We want the hand hollow in the pool robot's nose to stand out in a second colour, so it gets a lining of its own. Fingers and knuckles rub on it; it doesn't carry the lift.

Datum: pool floor under the front axle, x across, y rearward, z up. The shell's trough is 166 mm wide at its floor, with 17 mm corner radii. The floor climbs from z 150 at y −58 through 159 at −34 and 176 at −10 to the deck at z 192. In front the trough opens through the nose, whose skin at z 150 lies at y −61 in the middle and −53 at the trough's sides. In the deck are 2.85 mm screw pilots at (±66, 21). In the trough, two round cups 8 mm wide go down to z 149.5 at (±55, −30), each with a 3.9 mm hole through its floor from below. The cover above the deck starts at z 194.8.

Wet, sunny, chlorinated. 20,000 a year.

The second colour makes this a piece of its own, in ASA, which keeps its colour in the sun.

It is a 2.1 mm skin that follows the trough with 0.1 mm to spare. Its sides stop 13 mm above the floor, within the corner radius, so the lining stays a shallow tray that draws easily from the mould.

At the back it turns into a 2.2 mm flange on the deck, under the cover's edge at z 194.8. Two lugs of the flange take screws from above, where the cover hides them. In front, no screw may show where the hand goes, so two bosses reach down into the shell's cups and are screwed from below. Their pilots are 12.2 mm deep and stay blind, so nothing breaks through the face. The mould's cavity forms the face that shows, and the gate is on a hidden lug.

Fingers and knuckles rub on the front edge, 1 mm behind the nose's skin, on the tops of the sides and on the brink where the floor turns into the flange. Without a radius these edges would scrape them, so all are rounded to 1 mm on the face that shows.

The model, in FreeCAD:

```python
"""Handle insert."""

import math
import FreeCAD as App
import Part
from FreeCAD import Vector


def mirrored(half):
    """A whole outline from its right half."""
    return [*half, *((-p[0], *p[1:]) for p in reversed(half) if p[0])]


def both(*spots):
    return [(side * x, y) for x, y in spots for side in (-1, 1)]


DRAFT = 0.6  # degrees, on the bosses and their pilots
WALL = 2.4  # only sets CORNER here; the lining's own skin is 2.1
CORNER = WALL / 2
PILOT = {2.9: 2.35, 3.5: 2.85, 4.2: 3.4}
CLEAR = {2.9: 3.2, 3.5: 3.9, 4.2: 4.6}
BOSS = {2.9: 6.0, 3.5: 7.2, 4.2: 8.6}
HULL_ROWS = [(45, -71, 161.3, 160, 315), (75, -68, 160.7, 159.4, 313), (105, -65.5, 160, 158.5, 311.5), (135, -62.5, 159.3, 156.5, 309),
             (165, -58.5, 157.6, 152, 305), (195, -53.5, 153, 143, 298), (225, -47.5, 144, 129, 289), (255, -40, 130, 109, 277)]
NOSE_SWEEP = [(0.28, 2.2), (0.53, 8), (0.75, 18), (0.88, 30), (0.96, 49), (0.993, 80)]  # share of the half width, distance behind the nose
TAIL_SWEEP = [(0.965, 42), (0.85, 17), (0.5, 3.5)]
WAIST_Y, HIPS_Y = 80, 240
DECK = 192
SCOOP_ROWS = [(-70, 150), (-58, 152.5), (-46, 156), (-34, 161.5), (-22, 169), (-10, 179.5), (2, 193), (14, 208)]
SCOOP_HALF, SCOOP_R, INSERT = 82, 15, 2.2
INSERT_SCREWS, INSERT_FEET, INSERT_FOOT = both((66, 21)), both((55, -30)), 149.5


def slope(degrees=DRAFT):
    return math.tan(math.radians(degrees))


def outline(corners, z=0):
    """A closed wire round corners (x, y, radius)."""
    spots = [Vector(c[0], c[1], z) for c in corners]
    bends = []
    for k, corner in enumerate(corners):
        tip = spots[k]
        u = (tip - spots[k - 1]).normalize()
        v = (spots[(k + 1) % len(spots)] - tip).normalize()
        if len(corner) > 2 and corner[2]:
            r = corner[2]
            turn = math.atan2(u.cross(v).z, u.dot(v))
            reach = r * math.tan(abs(turn) / 2)
            middle = tip + (v - u).normalize() * (r * (1 / math.cos(turn / 2) - 1))
            bends.append((tip - u * reach, middle, tip + v * reach))
        else:
            bends.append((tip,))
    edges = []
    for bend, following in zip(bends, bends[1:] + bends[:1]):
        if len(bend) == 3:
            edges.append(Part.Arc(*bend).toShape())
        edges.append(Part.LineSegment(bend[-1], following[0]).toShape())
    return Part.Wire(edges)


def boss(screw, tip, root, at):
    r, high = BOSS[screw] / 2, root - tip
    return Part.makeCone(r, r + high * slope(), high, Vector(*at, tip))


def pilot(screw, mouth, floor, at):
    """The cored hole for a thread-forming screw, with its lead-in."""
    r = PILOT[screw] / 2
    lead_in = Part.makeCone(r + 0.4, r, 0.5, Vector(*at, mouth))
    core = Part.makeCone(r, r - (floor - mouth) * slope(), floor - mouth - 0.5, Vector(*at, mouth + 0.5))
    return lead_in.fuse(core)


def tangents(points, steps):
    """The tangents at points of the cubic spline that passes them at steps, square to the centre line at both ends."""
    found = [Vector(1, 0, 0)] + [Vector() for _ in points[2:]] + [Vector(-1, 0, 0)]
    for _ in range(60):  # each sweep at least halves the error
        for k in range(1, len(points) - 1):
            a, b = steps[k] - steps[k - 1], steps[k + 1] - steps[k]
            pull = (points[k] - points[k - 1]) * (3 * b / a) + (points[k + 1] - points[k]) * (3 * a / b)
            found[k] = (pull - found[k - 1] * b - found[k + 1] * a) * (1 / (2 * (a + b)))
    return found


def curve(points, steps, side):
    """The spline through points, on the right (side 1) or mirrored to the left (side -1)."""
    ways = tangents(points, steps)
    poles = [points[0], points[0] + ways[0] * ((steps[1] - steps[0]) / 3)]
    for k in range(1, len(points) - 1):
        a, b = steps[k] - steps[k - 1], steps[k + 1] - steps[k]
        near, far = points[k] + ways[k] * (b / 3), points[k + 1] - ways[k + 1] * (b / 3)
        poles.append(near - (far - near) * (a / b))
    poles += [points[-1] - ways[-1] * ((steps[-1] - steps[-2]) / 3), points[-1]]
    spline = Part.BSplineCurve()
    spline.buildFromPolesMultsKnots([Vector(side * p.x, p.y, p.z) for p in poles],
                                    [4] + [1] * (len(points) - 2) + [4], steps, False, 3)
    return spline.toShape()


def hull(t=0):
    """The body's wall, lofted through level rings."""
    rings = []
    for z, nose, waist, hips, tail in HULL_ROWS:
        half = [(0, nose), *((share * waist, nose + back) for share, back in NOSE_SWEEP), (waist, WAIST_Y),
                (0.65 * waist + 0.35 * hips, (WAIST_Y + HIPS_Y) / 2),
                (hips, HIPS_Y), *((share * hips, tail - ahead) for share, ahead in TAIL_SWEEP), (0, tail)]
        rings.append([Vector(x, y, z) for x, y in half])
    steps = [0.0]
    for a, b in zip(rings[3], rings[3][1:]):
        steps.append(steps[-1] + (b - a).Length)
    wires = []
    for k, ring in enumerate(rings):
        below, above, points = rings[max(k - 1, 0)], rings[min(k + 1, len(rings) - 1)], []
        for p, way, low, high in zip(ring, tangents(ring, steps), below, above):
            inward = Vector(-way.y, way.x, 0).normalize()
            points.append(p + inward * (t * math.hypot(1, (high - low).dot(inward) / (high.z - low.z))))
        wires.append(Part.Wire([curve(points, steps, 1), curve(points, steps, -1)]))
    return Part.makeLoft(wires, True, False, False, 8)


def scoop(t=0, brim=None):
    """The hollow for the hand, grown outward by t; with brim, all that lies so far above its floor."""
    wires = []
    for k, (y, z) in enumerate(SCOOP_ROWS):
        (y0, z0), (y1, z1) = SCOOP_ROWS[max(k - 1, 0)], SCOOP_ROWS[min(k + 1, len(SCOOP_ROWS) - 1)]
        floor, half = z - t * math.hypot(1, (z1 - z0) / (y1 - y0)), SCOOP_HALF + t
        corners = [(95, z + brim), (103, z + 110)] if brim else [(half - 1, floor, SCOOP_R + t), (half + 2, floor + 100)]
        wire = outline(mirrored(corners), -y)
        wire.Placement = App.Placement(Vector(), App.Rotation(Vector(1, 0, 0), 90))
        wires.append(wire)
    return Part.makeLoft(wires, True, False, False, 8)


def insert_lugs():
    return mirrored([(74, -4), (74, 28, 5), (58, 28, 5), (58, 12, 3)])


hollow = scoop()
lining = scoop(INSERT - 0.1).common(hull(1)).cut(scoop(brim=SCOOP_R - 2))

# The lugs start too thick; the cut above the deck brings them down to INSERT
lining = lining.fuse(Part.Face(outline(insert_lugs(), DECK)).extrude(Vector(0, 0, 2 * INSERT)))
# Where the underside of the lugs meets the back of the scoop
corner = [e for e in lining.Edges if abs(e.CenterOfMass.z - DECK) < 0.01 and e.BoundBox.ZLength < 0.1 and e.CenterOfMass.y < 8]
lining = lining.makeFillet(CORNER, corner)
lining = lining.cut(Part.makeBox(200, 60, 260 - DECK - INSERT, Vector(-100, -30, DECK + INSERT)))

lining = lining.fuse([boss(3.5, INSERT_FOOT, 172, at) for at in INSERT_FEET])
lining = lining.cut(hollow)

# Fingers and knuckles rub on the border of the face that shows: front edge, tops of the sides, and brink
border = []
for edge in lining.Edges:
    # The floor runs smoothly into its rounded sides here
    if abs(abs(edge.CenterOfMass.x) - (SCOOP_HALF - SCOOP_R)) < 2:
        continue
    middle = edge.valueAt((edge.FirstParameter + edge.LastParameter) / 2)
    if hollow.distToShape(Part.Vertex(middle))[0] < 0.1:
        border.append(edge)
lining = lining.makeFillet(1, border)

lining = lining.cut([Part.makeCylinder(CLEAR[3.5] / 2, 5, Vector(*at, DECK - 1)) for at in INSERT_SCREWS]
                    + [pilot(3.5, INSERT_FOOT, INSERT_FOOT + 12.2, at) for at in INSERT_FEET])

result = lining
Part.show(result)
```
